Roll control on a drone that cruises at 20 m/s needs a surface 270 mm long on the right wing's trailing edge, reaching 42 mm behind its hinge at the inner end and 36 mm at the outer. It swings ±20° on a 2 mm carbon rod that is pushed through from the wing's root and held in the wing at both ends; the wing's bay leaves 3.2 mm ahead of the hinge axis. A push rod with an M2 ball stud acts below the wing, 14 mm from the inner end and 15 mm from the axis, with up to 60 N if the servo stalls, while air loads reach about 0.05 N m. The yearly need is 30.

Air loads are small, so weight and free movement decide. I sinter the aileron in PA12 as a hollow piece with 0.8 mm walls, cut from the wing's own section so that the surfaces line up.

The nose is rounded to 2.5 mm about the hinge axis, which leaves 0.7 mm to the bay. Behind it the faces slope back at 27°, so a 20° swing has 7° to spare.

Solid knuckles, 10 mm long, carry the rod at each end. They are drilled to 2.05 mm after sintering, because a sintered bore is too rough for 0.05 mm of play. The bore runs right through, as the rod comes in from the root.

The horn is 3 mm thick and grows from the lower skin, with solid material beneath it for the 60 N. The inner end stays open behind the knuckle, and the powder leaves there.

The model, in CadQuery:

```python
"""Right aileron."""

import math
import cadquery as cq

SKIN = 0.8  # wall of the sintered wing and tail
EDGE = 0.5  # half the thickness of their trailing edges
CROWN = 1.5 * math.sqrt(3)  # makes an airfoil's crest its stated height
LEAN = 0.07  # draft at the leading edge
PANEL_X, TIP_X = 302, 672
PANEL_ROWS = (0, 0, 198, 15, 13), (-10, 208, 350, 10.5, 8)  # root and tip: height, front, rear, up, down
AILERON_YS, AILERON_START, AILERON_SPAN, AILERON_HORN = (150, 312), 116, 270, 14  # hinge line at root and tip; lengths along it
NOSE_R = 2.5
BEVEL = 27
PIN_L = 16
PIN_BORE = 2.05
HORN_R = 15
HORN_T = 3


def block(x0, x1, y0, y1, z0, z1):
    return cq.Workplane().box(x1 - x0, y1 - y0, z1 - z0, centered=False).translate((x0, y0, z0))


def steps(a, b, count):
    return [a + (b - a) * k / count for k in range(count + 1)]


def solve(f, a, b):
    """Where f, which is negative at a and positive at b, is zero."""
    for _ in range(36):
        a, b = ((a + b) / 2, b) if f((a + b) / 2) < 0 else (a, (a + b) / 2)
    return (a + b) / 2


def panel_row(x):
    t = (x - PANEL_X) / (TIP_X - PANEL_X)
    return [a + (b - a) * t for a, b in zip(*PANEL_ROWS)]


def airfoil(s, side, t, inset=0.0):
    """The point t (0 at the leading edge, 1 at the trailing edge) of the upper (1) or lower (-1) skin, inset square to it: y and distance from the chord."""
    def point(s, t):
        _, front, rear, up, down = panel_row(s)
        high = CROWN * (up if side > 0 else down)
        return complex(front + (rear - front) * t * t + LEAN * high * t * (1 - t) ** 2, high * t * (1 - t * t) + EDGE * t * t)
    p = point(s, t)
    if inset:
        along, out = point(s, t + 1e-5) - p, point(s + 0.5, t) - point(s - 0.5, t)
        inward = -1j * along / abs(along)
        p += inward * inset * math.hypot(1, (out * inward.conjugate()).real)
    return p.real, p.imag


def half_section(s, side, inset=0.0, least=0.0):
    """Points on one skin of a section, from front to rear, as far as it stays the least distance from the chord."""
    def high(t):
        return airfoil(s, side, t, inset)[1] - least
    a, b = (solve(high, 0, 0.57), solve(high, 1.02, 0.57)) if inset > 0 else (0, 1)
    points = [airfoil(s, side, t, inset) for t in steps(a, b, 12)]
    if inset > 0:
        points[0], points[-1] = (points[0][0], least), (points[-1][0], least)
    return [(y, side * z) for y, z in points]


def profile(s, inset):
    least = 0.3 * (inset > 0)
    upper, lower = half_section(s, 1, inset, least), half_section(s, -1, inset, least)
    return (
        cq.Workplane("YZ", origin=(s, 0, panel_row(s)[0]))
        .spline(upper, parameters=list(range(13)))
        .lineTo(*lower[-1])
        .spline(lower[::-1], parameters=list(range(13)))
        .close()
        .val()
    )


HINGE_ROOT, HINGE_TIP = (cq.Vector(x, y, panel_row(x)[0] + 0.8) for x, y in zip((PANEL_X, TIP_X), AILERON_YS))
SPAN = (HINGE_TIP - HINGE_ROOT).normalized()
AILERON = cq.Location(cq.Plane(HINGE_ROOT + SPAN * AILERON_START, SPAN, SPAN.cross(cq.Vector(0, 1, 0))))


def panel_skin(inset=0.0):
    """The wing panel, seen from the aileron's hinge; with an inset, the room inside it."""
    stations = steps(PANEL_X + 1.2 * (inset > 0), TIP_X + (inset > 0), 3)
    panel = cq.Solid.makeLoft([profile(s, inset) for s in stations])
    return cq.Workplane(obj=panel.moved(AILERON.inverse))


def bevelled(length, inset=0.0):
    """All that lies behind a control surface's bevelled nose, from its hinge."""
    r, angle = NOSE_R - inset, math.radians(BEVEL)
    y, z = -r * math.cos(angle), r * math.sin(angle)
    shoulder = -r / math.cos(angle) + 20 * math.tan(angle)
    return (
        cq.Workplane("YZ")
        .moveTo(y, -z)
        .threePointArc((-r, 0), (y, z))
        .lineTo(shoulder, 20)
        .lineTo(90, 20)
        .lineTo(90, -20)
        .lineTo(shoulder, -20)
        .close()
        .extrude(length)
    )


def make_right_aileron():
    """Cut from the wing, round its hinge. The end at X = 0 stays open for the powder."""
    length, horn_x = AILERON_SPAN, AILERON_HORN
    room = panel_skin(SKIN).intersect(bevelled(length + 1 - SKIN, SKIN).translate((-1, 0, 0)))
    for a, b in ((-2, PIN_L / 2 + 2), (length - PIN_L / 2 - 2, length)):
        room = room.cut(block(a, b, -9, NOSE_R + 0.3, -20, 20))
    room = room.cut(block(horn_x - HORN_T + 0.5, horn_x + HORN_T - 0.5, -5, 16, -20, 0))

    horn_plane = cq.Workplane("YZ", origin=(horn_x - HORN_T / 2, 0, 0))
    horn = (
        horn_plane
        .polyline([(2, -2.5), (15, -2.5), (2.6, -HORN_R - 2.3), (-2, -HORN_R + 2.6), (2, -8)])
        .close()
        .extrude(HORN_T)
    )
    eye = cq.Workplane("YZ", origin=(horn_x - HORN_T / 2, 0, -HORN_R)).circle(3.6).extrude(HORN_T)
    eye_hole = cq.Workplane("YZ", origin=(horn_x - HORN_T, 0, -HORN_R)).circle(1.1).extrude(2 * HORN_T)
    horn = horn.union(eye).cut(eye_hole)

    bore = cq.Workplane("YZ", origin=(-1, 0, 0)).circle(PIN_BORE / 2).extrude(length + 2)
    return panel_skin().intersect(bevelled(length)).cut(room).union(horn).cut(bore)


result = make_right_aileron()
```
